This is the fixed half of a monitor arm's first pivot, joined to the flat face of a steel collar, 36 mm wide and 30 mm high. Measured from the upright pivot axis, the swinging link's end sweeps a radius of 14.5 mm. Its upper and lower corners are rounded and clear inside bends of 4 mm radius. Link, bearings and washer fill a height of 34 mm, and so does a steel sleeve on the axis that must be clamped hard, top and bottom, by an M8 bolt tightened to 12 N m. The bolt is 45 mm long and comes from above with a 1.6 mm washer. The link is 20 mm wide and must swing at least 90 degrees each way, and in every position it brings a tipping moment of 39 N m. Make 50,000 a year, for dry rooms.

A U folded from one strip of 4 mm S355 puts a flange above and below the sleeve. The flanges' middles are 38 mm apart, so the moment reaches each as 39 / 0.038 = 1.0 kN. The part is pressed, welded to the collar along its upper and lower bends, and powder-coated. The thread, the sleeve's seats inside both flanges and the washer's seat on top must be masked, as the coat would creep under the sleeve's ends and the washer and slacken the bolt.

The web's inside stands 15 mm from the axis, 0.5 mm beyond the link's sweep. At the web the part is 34 mm wide, nearly all of the collar's flat, for long welds that resist twisting when the arm points sideways. From there it narrows to an 11 mm radius round the pivot. The link swings 105 degrees before its side meets the web's corner.

The upper hole is 8.3 mm, for clearance. The lower flange is tapped M8, which saves a nut but gives only 3.2 turns of thread. At 12 N m the bolt pulls with about 7.5 kN, so that thread needs a stripping test.

The part in CadQuery (millimetres):

```python
"""Shoulder clevis."""

from math import acos, atan2, cos, hypot, sin
import cadquery as cq

M8 = 8
PIVOT_HOLE = 8.3
LINK_H = 30
BUSH_T = 1
WAVE_H = 2
CLEVIS_GAP, CLEVIS_W, CLEVIS_DEPTH, SHOULDER_W = LINK_H + 2 * BUSH_T + WAVE_H, 22, 15, 34
SHOULDER_T = 4
NECK_H = 1.5
FROM_LEFT = (False, True, True)


def nose(radius, x, half):
    """A round end about the origin, with tangents to (x, +-half)."""
    angle = atan2(half, x) + acos(radius / hypot(x, half))
    touch_x, touch_y = radius * cos(angle), radius * sin(angle)
    return (
        cq.Workplane("XY")
        .moveTo(touch_x, touch_y)
        .lineTo(x, half)
        .lineTo(x, -half)
        .lineTo(touch_x, -touch_y)
        .threePointArc((-radius, 0), (touch_x, touch_y))
        .close()
    )


def u_channel(gap, depth, t, bend, legs, width):
    """A folded U, open toward -x, with the inside of its web at x = depth."""
    outer, inner = (
        cq.Workplane("XY")
        .box(legs + depth + grow, width, gap + 2 * grow, centered=FROM_LEFT)
        .edges(">X and |Y")
        .fillet(bend + grow)
        .translate((-legs, 0, 0))
        for grow in (t, 0)
    )
    return outer.cut(inner)


t = SHOULDER_T
width = SHOULDER_W
necked = False

outline = (
    nose(CLEVIS_W / 2, CLEVIS_DEPTH - t, width / 2)
    .extrude(CLEVIS_GAP, both=True)
    .union(
        cq.Workplane("XY", origin=(CLEVIS_DEPTH - t, 0, 0))
        .box(2 * t, width, 2 * CLEVIS_GAP, centered=FROM_LEFT)
    )
)
clevis = u_channel(CLEVIS_GAP, CLEVIS_DEPTH, t, t, CLEVIS_W, width).intersect(outline)

if necked:
    clevis = clevis.union(
        cq.Workplane("XY", origin=(0, 0, -CLEVIS_GAP / 2 - t - NECK_H))
        .circle((M8 + t) / 2)
        .extrude(NECK_H)
    )

clevis = clevis.cut(cq.Workplane("XY").circle(M8 / 2).extrude(CLEVIS_GAP, both=True))
clevis = clevis.cut(cq.Workplane("XY").circle(PIVOT_HOLE / 2).extrude(CLEVIS_GAP))

result = clevis
```
